The part is the tube of a miniature front shock absorber, in which a greased piston moves. Datum: the tube's lower end, z upward.

- Piston: 4.70 mm diameter, 2.6 mm long, its lowest 0.6 mm turned down to 4.5 mm, on a 2.5 mm rod that leaves through the lower end. Stroke 8.3 mm.
- The tube's lower end must stop the piston at full extension. A child pulling the wheel puts 18 N on that stop.
- Damping comes from a grease film of 0.03 mm round the piston.
- Upper cap: a 6.45 mm socket, glued on, from z 9.5 to its floor at z 12.64. A 1.1 mm hole through that floor, 2.4 mm off the axis, vents the room over the piston.
- Lower guide sleeve: 6.8 mm bore, in which the tube slides.
- At full compression the lower end lands on a rubber ring, with up to 17 N.
- 40 a year.

A film of 0.03 mm needs a bore that is round and smooth, which printing can't give. The tube is turned from 6061-T6, reamed to 4.76 mm and anodised.

Its outside is 6.4 mm. That leaves 0.05 mm for glue in the cap and 0.4 mm of play in the guide sleeve, with a wall of 0.82 mm.

The bore is blind. A 1.2 mm floor with a 2.6 mm hole passes the rod but holds the piston, so no separate retaining ring is needed. The reamer's tip leaves up to 0.6 mm above the floor small, so the hole is first cut to 4.6 mm with a flat bottom, and the piston's 4.5 mm end still reaches the floor. The rod and piston go in from the open top, before the cap is glued on.

The length is 12.64 mm. Floor, piston and stroke take 1.2 + 2.6 + 8.3 = 12.1 mm, so the piston stays 0.5 mm short of the cap. A 0.3 mm lead-in at the top lets the piston enter without scraping the bore.

The part in OpenSCAD (millimetres):

```openscad
// Front cylinder.

$fn = 96;
eps = 0.01;

DROOP = 15;  // the wheel centres hang this far under the differentials
ARM_PIVOT = [13, -12];
ARM_L = 41;
HUB_LOW = [-3.6, -12];
ARM_ANGLE = asin((DROOP + ARM_PIVOT[1] - HUB_LOW[1]) / ARM_L);
SHOCK_ON_ARM = 22.5;
SHOCK_STROKE = 8.3;
SHOCK_FOOT = ARM_PIVOT + SHOCK_ON_ARM * [cos(ARM_ANGLE), -sin(ARM_ANGLE)];
SPRING_SEATS = [5.8, 7.4];
SHOCK_D = 6.4;
SHOCK_BORE = 4.76;
SHOCK_TOP = 5.2;
SHOCK_END = 1.2;
ROD_D = 2.5;
FRONT_TOWER_CENTRE = [15.5, -17.5];
FRONT_TOWER_RADIUS = 36.5;
FRONT_TOWER_STUD = 32.5;

function on_slot(angle, out = 0) =
    FRONT_TOWER_CENTRE + (FRONT_TOWER_RADIUS + out) * [sin(angle), cos(angle)];

function shock_length() = norm(on_slot(FRONT_TOWER_STUD) - SHOCK_FOOT);

function cylinder_length() =
    round((shock_length() - SHOCK_TOP - SPRING_SEATS[1] - SHOCK_STROKE) * 100) / 100;

// A round bar with both rims chamfered.
module chamfered_cylinder(d, h, c) {
    rotate_extrude()
        polygon([
            [0, 0], [d / 2 - c, 0], [d / 2, c],
            [d / 2, h - c], [d / 2 - c, h], [0, h]
        ]);
}

// A hole down from its mouth at start, with a lead-in chamfer.
module bore(d, start, end, lead = 0.3) {
    rotate_extrude()
        polygon([
            [0, end], [d / 2, end], [d / 2, start - lead],
            [d / 2 + lead, start], [d / 2 + lead, start + eps], [0, start + eps]
        ]);
}

length = cylinder_length();

difference() {
    chamfered_cylinder(SHOCK_D, length, 0.2);
    bore(SHOCK_BORE, length, SHOCK_END);
    translate([0, 0, -eps])
        cylinder(d = ROD_D + 0.1, h = SHOCK_END + 2 * eps);
}
```
